- Spreads the pull of an instep strap over the patient's shoe, on the foot of a walking exoskeleton.
- The strap is 26 mm wide, 2 mm thick and 162 mm long. Lengths count from its root.
- It lies on the foot cradle's wing for 33 mm, then bends over the instep in three turns of 45°, with radii of 24, 30 and 20 mm.
- On its underside, 147 mm along, is a rivet with a 12 mm washer; both together stand 3.4 mm proud.
- Load: the strap's pull, which keeps the shoe down on its plate as the leg swings.
- Sweat, street shoes, frequent wiping.
- Yearly need: 200.

The pad has to be wider than the strap, soft, and thick enough to bury the rivet. I use spacer fabric 5 mm thick, which sinks the rivet's head by 1.6 mm. A 13 mm hole lets the washer sit in the pad instead of pressing through it.

The pad starts 37 mm along the strap, just clear of the cradle's wing, and runs to the strap's end. On the inside of the bends that makes it about 117 mm long.

It is 54 mm wide at the wing and 52 mm at the far end, as the hard parts lie near both. Between them it narrows to 42 mm, still 8 mm beyond the strap on each side. Its corners are rounded by 10 mm.

The piece is cut flat with its hole, bent to the strap and sewn on, so it needs no mould.

The part in CadQuery (millimetres):

```python
"""Instep pad, bent as worn. The origin lies midway between the cradle's wings: x runs across the foot, y up along the wing,
and z across the strap from the middle of its width. The strap's root is at x = -53, y = -8."""

import math
from itertools import accumulate
import cadquery as cq

CRADLE_HALF = 52
RIVET_WASHER = (4.3, 12, 1)
INSTEP_T = 2
INSTEP_RIVET = 6
INSTEP_ROOT = 14
RATCHET_L = 30
PAD_T = 5
PAD_START = 37  # length along the strap from its root
PAD_CORNER = 10
PAD_HALF_WIDTHS = (27, 21, 26)  # at the start, the middle and the end

STRAP_X = -CRADLE_HALF - INSTEP_T / 2
PAD_Y = INSTEP_RIVET - INSTEP_ROOT + PAD_START
INWARD = (INSTEP_T + PAD_T) / 2  # from the strap's middle to the pad's
TURN = math.radians(45)  # the strap turns right by this much at each corner

# the strap's route beside the pad: x, y, radius
CORNERS = [(STRAP_X, PAD_Y, 0), (STRAP_X, 40, 24), (-23, 70, 30), (14, 70, 20), (41, 43, 0)]

# the legs of the pad's middle: length, radius (0 where it is straight)
LEGS = []
for (x0, y0, r0), (x1, y1, r1) in zip(CORNERS, CORNERS[1:]):
    LEGS.append((math.hypot(x1 - x0, y1 - y0) - (r0 + r1) * math.tan(TURN / 2), 0))
    if r1:
        LEGS.append(((r1 - INWARD) * TURN, r1 - INWARD))
STOPS = [0, *accumulate(length for length, radius in LEGS)]
LENGTH = STOPS[-1]


def at(along):
    """The place so far along the middle: x runs on along the pad, y across its width and z out of its inner face."""
    place = cq.Plane.named("YZ", (STRAP_X + INWARD, PAD_Y, 0)).location
    for length, radius in LEGS:
        step = max(min(along, length), 0)
        if radius:
            turn = cq.Location((0, 0, 0), (0, 1, 0), -math.degrees(step / radius))
            place = place * cq.Location((0, 0, radius)) * turn * cq.Location((0, 0, -radius))
        else:
            place = place * cq.Location((step, 0, 0))
        along -= length
    return place


def skin(along, side):
    """The point on the inner (1) or outer (-1) face."""
    x, y, z = (at(along) * cq.Location((0, 0, side * PAD_T / 2))).toTuple()[0]
    return x, y


def half_width(along):
    """Half the width there, on a curve that is narrowest in the middle."""
    start, middle, end = PAD_HALF_WIDTHS
    share = 2 * along / LENGTH - 1
    t = abs(share)
    return middle + ((start if share < 0 else end) - middle) * t**2 * (2 - t)


# the bent sheet
runs = [(a, b, radius) for a, b, (length, radius) in zip(STOPS, STOPS[1:], LEGS)]
outline = cq.Workplane("XY").moveTo(*skin(0, -1))
for a, b, radius in runs:
    if radius:
        outline = outline.threePointArc(skin((a + b) / 2, -1), skin(b, -1))
    else:
        outline = outline.lineTo(*skin(b, -1))
outline = outline.lineTo(*skin(LENGTH, 1))
for a, b, radius in reversed(runs):
    if radius:
        outline = outline.threePointArc(skin((a + b) / 2, 1), skin(a, 1))
    else:
        outline = outline.lineTo(*skin(a, 1))
pad = outline.close().extrude(max(PAD_HALF_WIDTHS) + 1, both=True)

# The room between the lower and upper edge
count = 6 * math.ceil(LENGTH / 45)
room = cq.Workplane("XY")
for first in range(0, count, 6):
    sections = []
    for k in range(first, first + 7):
        along = LENGTH * k / count
        frame = cq.Plane(at(along))
        origin = frame.toWorldCoords((0.2 * ((k == count) - (k == 0)), 0, 0))
        plane = cq.Plane(origin=origin, xDir=(0, 0, 1), normal=frame.xDir)
        sections.append(cq.Workplane(plane).rect(2 * half_width(along), PAD_T + 3).val())
    room = room.add(cq.Solid.makeLoft(sections)) if first == 0 else room.union(cq.Workplane(obj=cq.Solid.makeLoft(sections)))
pad = pad.intersect(room)

# rounded corners
r = PAD_CORNER
for end, inward in ((0, 1), (LENGTH, -1)):
    along = end + inward * r / 3
    plane = cq.Plane(at(along) * cq.Location((-along, 0, 0)))
    for side in (-1, 1):
        spots = [
            (end + inward * s, side * (half_width(end + inward * max(s, 0)) + w))
            for s, w in ((-0.3, -r), (r / 3, -r / 3), (r, 0.3), (r, 3), (-3, 3), (-3, -r))
        ]
        offcut = (
            cq.Workplane(plane)
            .moveTo(*spots[0])
            .threePointArc(spots[1], spots[2])
            .lineTo(*spots[3])
            .lineTo(*spots[4])
            .lineTo(*spots[5])
            .close()
            .extrude(PAD_T / 2 + 3, both=True)
        )
        pad = pad.cut(offcut)

# hole round the rivet's washer
hole = (
    cq.Workplane(cq.Plane(at(LENGTH - RATCHET_L / 2)))
    .circle((RIVET_WASHER[1] + 1) / 2)
    .extrude((PAD_T + 1) / 2, both=True)
)
result = pad.cut(hole)
```
